Two shafts carry the swinging flaps of a sack gripper, and one design should serve for both. From the shaft's middle, flange bearings of 30 mm bore are centred 138 mm out, flap arms with 75 mm hubs end at 237 mm, where an M16 bolt draws each arm's plate against the shaft's end, and 40 mm hubs of a lever and a stop rocker are centred at 70 mm; one shaft also has a 60 mm crank hub in the middle. All hubs have 30 mm bores with 8 mm keyways and must keep their angles to each other, and the row of hubs is pushed up to a stop 110 mm from the middle; the crank brings 3,016 N and 190 N m, half of the torque leaves through the lever's rod with about 2 kN at 76 mm from the middle, and 80 shafts are made a year.

The crank's force in the middle of a 276 mm span gives 208 N m of bending, and the lever's rod adds about 63 N m. Counting only the 26 mm left under a keyseat, that is 157 MPa, with 41 MPa of shear from the 142 N m between crank and lever. C45 bears this with a factor of about two against yielding; fatigue at the keyseats is to be tested.

I start from ground 30 mm bar, so bearings and hubs slide on without turning the diameter. It is 474 mm long, with an M16 thread 30 mm deep in each end.

Five keyseats are milled in one line, which fixes all the angles. The three inner ones are 8 mm longer than their keys: the cutter leaves round ends, and square-ended keys then bear along their whole length. The shaft without a crank leaves its middle seat empty, which saves a second part. A circlip groove at 110 mm gives the hubs their stop.

The model, in build123d:

```python
"""Flap shaft. Ground bar, 30 h6. Its play in the H7 hubs lies in the tolerances: both are drawn at 30."""

from build123d import *

LOW = (Align.CENTER, Align.CENTER, Align.MIN)
SIDES = (1, -1)
PITCH = {4: 0.7, 5: 0.8, 6: 1.0, 8: 1.25, 10: 1.5, 12: 1.75, 16: 2.0}  # ISO 261, coarse
KEYS = {30: (8, 7, 4, 3.3), 50: (14, 9, 5.5, 3.8)}  # DIN 6885 by shaft: width, height, depth in the shaft, depth in the hub
LEAD = 0.8  # lead-in of bores and shaft ends
SHAFT_D = 30
ARM_Y = 240
GUSSET_T = 6
SHAFT_L = 2 * ARM_Y - GUSSET_T  # the end bolts draw the gussets against its ends
BOSS_L = 75
BOSS_FROM = SHAFT_L / 2 - BOSS_L
SHAFT_TAP = 30
HUB_L = 40
CRANK_L = 60
LEVER_Y = 50
SPACER_L = LEVER_Y - CRANK_L / 2
STACK_END = LEVER_Y + HUB_L + SPACER_L
CLIPS = {12: (11.5, 17, 1, 1.1), 16: (15.2, 22, 1, 1.1), 30: (28.6, 37, 1.5, 1.6)}  # DIN 471: groove, outside, thickness, groove's width
LEVER_KEY, LEVER_KEY_Z, CRANK_KEY = 36, LEVER_Y + HUB_L / 2, 56  # square-ended, so that they bear all along
ARM_KEY, ARM_KEY_Z = 50, BOSS_FROM + 30
SHAFT_KEYSEATS = [(0, CRANK_KEY + KEYS[SHAFT_D][0])] + [seat for s in SIDES for seat in ((s * LEVER_KEY_Z, LEVER_KEY + KEYS[SHAFT_D][0]), (s * ARM_KEY_Z, ARM_KEY))]  # place and length


def revolved(profile):
    """A turned shape about z from its (radius, z) outline."""
    with BuildPart() as turned:
        with BuildSketch(Plane.XZ) as section:
            Polygon(*profile, align=None)
        revolve(section.sketch, axis=Axis.Z)
    return turned.part


def drilled(blank, jig):
    """The blank with the holes of a jig: (mouth, direction, diameter, depth, kind). Blind holes end in the drill's point, taps go 3 pitches less deep."""
    with BuildPart() as piece:
        add(blank)
        for mouth, along, d, depth, kind in jig:
            with Locations(Plane(mouth, z_dir=along)):
                if kind == "blind tap":
                    core, end = (d - PITCH[d]) / 2, depth + 3 * PITCH[d]
                    add(revolved([(0, -1), (d / 2, -1), (d / 2, depth), (core, depth), (core, end), (0, end + 0.6 * core)]), mode=Mode.SUBTRACT)
                elif kind == "blind ream":
                    core, end = d / 2 - 0.15, depth + 0.5
                    add(revolved([(0, -1), (d / 2, -1), (d / 2, depth), (core, depth), (core, end), (0, end + 0.6 * core)]), mode=Mode.SUBTRACT)
                else:
                    add(revolved([(0, -1), (d / 2, -1), (d / 2, depth + 1), (0, depth + 1)]), mode=Mode.SUBTRACT)
    return piece.part


def round_tube(d, wall, length):
    with BuildPart() as tube:
        Cylinder(d / 2, length, align=LOW)
        Cylinder(d / 2 - wall, length, align=LOW, mode=Mode.SUBTRACT)
    return tube.part


def keyseat(d, z, length):
    """The pocket for a round-ended key on the +x side of a shaft."""
    width, _, depth, _ = KEYS[d]
    with BuildPart() as pocket:
        with BuildSketch(Plane.YZ.offset(d / 2 - depth)):
            with Locations((0, z)):
                SlotOverall(length, width, rotation=90)
        extrude(amount=2 * depth)
    return pocket.part


SHAFT_JIG = [((0, 0, s * SHAFT_L / 2), (0, 0, -s), 16, SHAFT_TAP, "blind tap") for s in SIDES]


def clip_groove(d, z):
    groove, _, _, width = CLIPS[d]
    return round_tube(d + 2, (d + 2 - groove) / 2, width).translate((0, 0, z))


with BuildPart() as shaft:
    Cylinder(SHAFT_D / 2, SHAFT_L)
    chamfer(shaft.edges().filter_by(GeomType.CIRCLE), LEAD)
    for z, length in SHAFT_KEYSEATS:
        add(keyseat(SHAFT_D, z, length), mode=Mode.SUBTRACT)
    add(clip_groove(SHAFT_D, STACK_END), mode=Mode.SUBTRACT)

result = drilled(shaft.part, SHAFT_JIG)
```
